- Job: a socket on a robot's tool, from which an operator pulls and changes a fabric guide by hand.
- Datum: upper face, 0, on the tool axis. Depths count downward; angles count from X, anticlockwise seen from above.
- Spacer above: 40 mm bore for centring; M5 threads on a 28 mm radius at 90°, 210° and 330°; a slip hole for a 4 mm dowel at X = 28 mm. The dowel is fixed in this part.
- Guide below: a 30 mm stem enters from below, up to 10 mm from the datum; its foot, 64 mm across, bears at 66 mm.
- Three M10 hand plungers lock the stem at 31 mm depth, at 30°, 150° and 270°.
- Two 5 mm dowels on the guide, 25 mm from the axis at 30° and 150°, stand up by 6 mm and set its angle. Their pitch varies by about 0.1 mm.
- The operator should see whether the stem is home.
- Side push: 25 N at the guide.
- 2,000 a year.

The stem slides in and out all day, so the socket is acetal, which runs dry. I turn it from rod, to 70 mm across with a 30.2 mm bore, then mill and tap the rest.

Screws and plungers share the wall, so they alternate every 60°. Each plunger gets nearly 20 mm of M10 thread. The spacer screws need a seat: three windows, 34 × 21 mm, are milled from the side and leave a 16 mm head plate above. The screws come up through 9.5 mm holes in the solid sills below, so the lower end stays a stiff ring. A smaller opening, 16 mm square, goes on through to the bore and shows the stem.

Under each window the bottom's outer part is cut back by 4 mm, which leaves three feet. Two of them carry the guide's dowels. One hole is round; the other is a slot, 6 mm long and in line with it, so a varying pitch can't jam the guide.

The part in FreeCAD (millimetres):

```python
"""Guide holder. Three windows over solid sills take the screw heads and show the stem. Between them it stands on three feet."""

import math
import FreeCAD as App
import Part
from FreeCAD import Vector

CLEARANCE = {2: 2.2, 2.5: 2.7, 3: 3.4, 4: 4.5, 5: 5.5, 6: 6.6, 8: 8.5}
PRESS = 0.015
BEARING_FIT = 0.005
LEAD_IN = 0.5


class SENSOR:
    dowel = 4
    dowel_circle = 28
    dowel_depth = 6


class SPACER:
    bore_r = 20
    circle = 28
    angles = (90, 210, 330)


class HOLDER:
    r = 35
    height = 66
    head = 16
    pilot = 3
    plunger = 31
    angles = (30, 150, 270)
    access = 9.5  # the screws' access holes


class WINDOW:
    width = 34
    height = 21
    corner = 3.5
    floor = 21  # its distance from the axis
    sight = 16
    arch = 4


class PLUNGER:
    thread = 10


class STEM:
    r = 15


class KEY:  # two dowels, in a hole and a slot, set the guide's angle, and let it in one way only
    size = 5
    proud = 6
    circle = 25
    angles = HOLDER.angles[:2]
    slot = 6


UP = Vector(0, 0, 1)
DOWN = Vector(0, 0, -1)


def polar(radius, angles, z=0):
    return [Vector(radius * math.cos(math.radians(a)), radius * math.sin(math.radians(a)), z) for a in angles]


def around(shape, angles):
    """Copies of a shape, turned about the axis."""
    return [shape.rotated(Vector(0, 0, 0), UP, a) for a in angles]


def chamfered(corners):
    """The outline through corners (r, z); a third number is that corner's chamfer."""
    points = []
    for before, corner, after in zip(corners[-1:] + corners[:-1], corners, corners[1:] + corners[:1]):
        here = Vector(corner[0], 0, corner[1])
        if len(corner) > 2:
            for other in (before, after):
                points.append(here + (Vector(other[0], 0, other[1]) - here).normalize() * corner[2])
        else:
            points.append(here)
    return points


def opening(start, depth, z, height, width, corner):
    """A block with rounded corners, outward along X from start, centred on height z."""
    block = Part.makeBox(depth, width, height, Vector(start, -width / 2, z - height / 2))
    return block.makeFillet(corner, [e for e in block.Edges if abs(e.Vertexes[0].X - e.Vertexes[1].X) > 1])


def bore(diameter, depth, place, direction=DOWN):
    return Part.makeCylinder(diameter / 2, depth, place, direction)


def reamed(diameter, depth, place, direction=DOWN):
    """A blind reamed hole."""
    return [bore(diameter, depth, place, direction), bore(round(diameter) - 0.2, depth + 1, place, direction)]


def slot(length, width, depth, place):
    """A slot along X, upward from its place."""
    r, x = width / 2, (length - width) / 2
    outline = Part.Wire([
        Part.LineSegment(Vector(-x, -r, 0), Vector(x, -r, 0)).toShape(),
        Part.Arc(Vector(x, -r, 0), Vector(x + r, 0, 0), Vector(x, r, 0)).toShape(),
        Part.LineSegment(Vector(x, r, 0), Vector(-x, r, 0)).toShape(),
        Part.Arc(Vector(-x, r, 0), Vector(-x - r, 0, 0), Vector(-x, -r, 0)).toShape(),
    ])
    return Part.Face(outline).extrude(Vector(0, 0, depth)).translated(place)


STACK_DOWEL = Vector(SENSOR.dowel_circle, 0, 0)
KEY_HOLE, KEY_SLOT = polar(KEY.circle, KEY.angles, -HOLDER.height)  # the slot lies along X, in line with the hole


def holder_profile():
    h, socket, pilot = HOLDER, STEM.r + 0.1, SPACER.bore_r - 0.05
    return [(socket, -h.height, 1), (h.r, -h.height, 1), (h.r, 0, LEAD_IN), (pilot, 0), (pilot, h.pilot, LEAD_IN), (socket, h.pilot)]


h, w = HOLDER, WINDOW
middle = -h.head - w.height / 2

outline = chamfered(holder_profile())
piece = Part.Face(Part.makePolygon(outline + outline[:1])).revolve(Vector(0, 0, 0), UP, 360)

cuts = []
for z in (middle, w.arch - h.height - w.height / 2):
    cuts += around(opening(w.floor, h.r, z, w.height, w.width, w.corner), SPACER.angles)
cuts += around(opening(w.floor / 2, w.floor / 2, middle, w.sight, w.sight, w.corner), SPACER.angles)
cuts += [bore(CLEARANCE[5], h.head, p) for p in polar(SPACER.circle, SPACER.angles)]
cuts += [bore(h.access, h.height, p) for p in polar(SPACER.circle, SPACER.angles, middle)]
cuts += around(bore(PLUNGER.thread, h.r - STEM.r + 2, Vector(h.r + 1, 0, -h.plunger), Vector(-1, 0, 0)), h.angles)
cuts += reamed(KEY.size + 2 * BEARING_FIT, KEY.proud + 1, KEY_HOLE, UP)
cuts.append(slot(KEY.slot, KEY.size + 2 * BEARING_FIT, KEY.proud + 1, KEY_SLOT))
cuts += reamed(SENSOR.dowel - 2 * PRESS, SENSOR.dowel_depth, STACK_DOWEL)

for tool in cuts:
    piece = piece.cut(tool)

result = piece.removeSplitter()
Part.show(result)
```
